A gearmotor turns a robot's flippers through one more pair of gears, and this is the driving gear. All distances are from the gearmotor's face.

- Gearmotor shaft: 6 mm, ends at 20. From 6 on it has a flat, 2.5 mm from its axis. It may give torque only; its gearhead must see no side load.
- Two sintered bushes, 8 mm bore, at 1 to 5 and at 19.5 to 23.5, in fixed plates whose facing sides are at 5 and 19.5.
- Mating gear: brass, module 0.8, 40 teeth, no profile shift, at 12 to 18.5, centre distance 23.2 mm.
- Worst load: 6.3 N m at the mating gear, where a clutch slips.
- About 45 rpm, either way, with shocks. 500 a year.

A centre distance of 23.2 mm at module 0.8 makes 58 teeth in all, so this gear has 18. At 6.3 N m on the mate's 16 mm radius the teeth push with about 400 N. To keep that off the gearhead, the pinion is a hollow shaft with its own journal in each bush, and the motor's shaft floats inside.

The bore is 6.1 mm with a flat at 2.55 mm, so it passes torque and little else. Its first 5.5 mm are opened to 6.2 mm round, since the motor's shaft has no flat there.

Journals of 7.97 mm leave a wall of about 0.9 mm, which is why I take 42CrMo4, already toughened in the bar. Shoulders 10 mm across leave 0.3 mm of end float between the plates. The teeth are 7.5 mm wide and overlap the brass gear by 0.5 mm on each side. It is turned from both ends, broached and hobbed.

The part in build123d (millimetres):

```python
"""Flipper pinion. Runs in a bush on each side, which share the 400 N of its teeth. The gearmotor's shaft floats in its bore and gives only torque, by the flat.
z = 0 is the teeth's end toward the gearmotor, 11.5 from the gearmotor's face; z points away from the gearmotor."""

import math
from build123d import *

RUNNING_PLAY = 0.03
LEAD_IN = 0.3
FLIPPER_STAGE = (0.8, 18, 40)
BACKLASH = 0.08


def polar(centre, radius, angle):
    return centre[0] + radius * math.cos(math.radians(angle)), centre[1] + radius * math.sin(math.radians(angle))


END_FLOAT = 0.3
GEARMOTOR_SHAFT = 6
GEARMOTOR_FLAT = 2.5
UPRIGHT_XS = (-33, 28)
UPRIGHT_T = 5
UPRIGHT_FACE = UPRIGHT_XS[1] + UPRIGHT_T
PINION_X = 39.5
PINION_W = 7.5
PINION_BUSH = (8, 10, 4)
PINION_PLATE_X = 47.5
PINION_PLATE_T = PINION_BUSH[2]
UP = (Align.CENTER, Align.CENTER, Align.MIN)


def outline(points):
    """A flat face through corners (x, y) or (x, y, radius)."""
    with BuildSketch(mode=Mode.PRIVATE) as sketch:
        corners = [p[:2] for p in points]
        area = sum(a[0] * b[1] - a[1] * b[0] for a, b in zip(corners, corners[1:] + corners[:1]))
        Polygon(*(corners if area > 0 else corners[::-1]), align=None)
        for x, y, radius in (p for p in points if len(p) > 2):
            fillet(sketch.vertices().sort_by_distance((x, y, 0))[0], radius)
    return sketch.sketch


def turned(profile):
    """A round solid about z from its half section (radius, z)."""
    with BuildPart(mode=Mode.PRIVATE) as part:
        with BuildSketch(Plane.XZ):
            add(outline(profile))
        revolve(axis=Axis.Z)
    return part.part


def steps(*runs, lead=LEAD_IN):
    """One side of a stepped shaft from runs (diameter, from, to), chamfered at both ends."""
    side = [(d / 2, z) for d, a, b in runs for z in (a, b)]
    (r0, z0), (r1, z1) = side[0], side[-1]
    return [(r0 - lead, z0), (r0, z0 + lead), *side[1:-1], (r1, z1 - lead), (r1 - lead, z1)]


def shaft(side):
    return [(0, side[0][1]), *side, (0, side[-1][1])]


def flatted(d, flat):
    """Section of a bore with one flat, that far out on +x."""
    with BuildSketch(mode=Mode.PRIVATE) as section:
        Circle(d / 2)
        with Locations((flat, 0)):
            Rectangle(d, d, align=(Align.MIN, Align.CENTER), mode=Mode.SUBTRACT)
    return section.sketch


def tip_d(module, teeth, shift=0):
    return module * (teeth + 2 + 2 * shift)


def gear(module, teeth, shift=0):
    """Section of an involute gear, 20 degrees, with a tooth on +x."""
    pressure, pitch = math.radians(20), module * teeth / 2
    base, tip = pitch * math.cos(pressure), tip_d(module, teeth, shift) / 2
    root = tip - 2.25 * module
    involute = lambda a: math.tan(a) - a
    thick = module * (math.pi / 2 + 2 * shift * math.tan(pressure) - BACKLASH)
    half = lambda r: math.degrees(thick / 2 / pitch + involute(pressure) - involute(math.acos(min(base / r, 1))))
    flank = [root, (root + tip) / 2, tip]
    edges = []
    for k in range(teeth):
        at = lambda r, angle: (*polar((0, 0), r, k * 360 / teeth + angle), 0)
        edges += [Edge.make_three_point_arc(*[at(r, -half(r)) for r in flank]),
                  Edge.make_line(at(tip, -half(tip)), at(tip, half(tip))),
                  Edge.make_three_point_arc(*[at(r, half(r)) for r in flank[::-1]]),
                  Edge.make_line(at(root, half(root)), at(root, 360 / teeth - half(root)))]
    return Face(Wire(edges))


PINION_FROM, PINION_TO = UPRIGHT_FACE - PINION_BUSH[2] - PINION_X, PINION_PLATE_X + PINION_PLATE_T - PINION_X
PINION_SHOULDERS = (UPRIGHT_FACE + END_FLOAT / 2 - PINION_X, PINION_PLATE_X - END_FLOAT / 2 - PINION_X)
PINION_JOURNAL, PINION_BORE, PINION_FLAT, PINION_RELIEF = PINION_BUSH[0] - RUNNING_PLAY, GEARMOTOR_SHAFT + 0.1, GEARMOTOR_FLAT + 0.05, (6.2, 5.5)
FLIPPER_PINION_SIDE = steps((PINION_JOURNAL, PINION_FROM, PINION_SHOULDERS[0]), (PINION_BUSH[1], PINION_SHOULDERS[0], 0), (tip_d(*FLIPPER_STAGE[:2]), 0, PINION_W),
                            (PINION_BUSH[1], PINION_W, PINION_SHOULDERS[1]), (PINION_JOURNAL, PINION_SHOULDERS[1], PINION_TO))

with BuildPart() as pinion:
    with BuildSketch():
        add(gear(*FLIPPER_STAGE[:2]))
    extrude(amount=PINION_W)
    add([turned(shaft(FLIPPER_PINION_SIDE[:5])), turned(shaft(FLIPPER_PINION_SIDE[-5:]))])
    with BuildSketch(Plane.XY.offset(PINION_FROM)):
        add(flatted(PINION_BORE, PINION_FLAT))
    extrude(amount=PINION_TO - PINION_FROM, mode=Mode.SUBTRACT)
    with Locations((0, 0, PINION_FROM)):
        Cylinder(PINION_RELIEF[0] / 2, PINION_RELIEF[1], align=UP, mode=Mode.SUBTRACT)

result = pinion.part
```
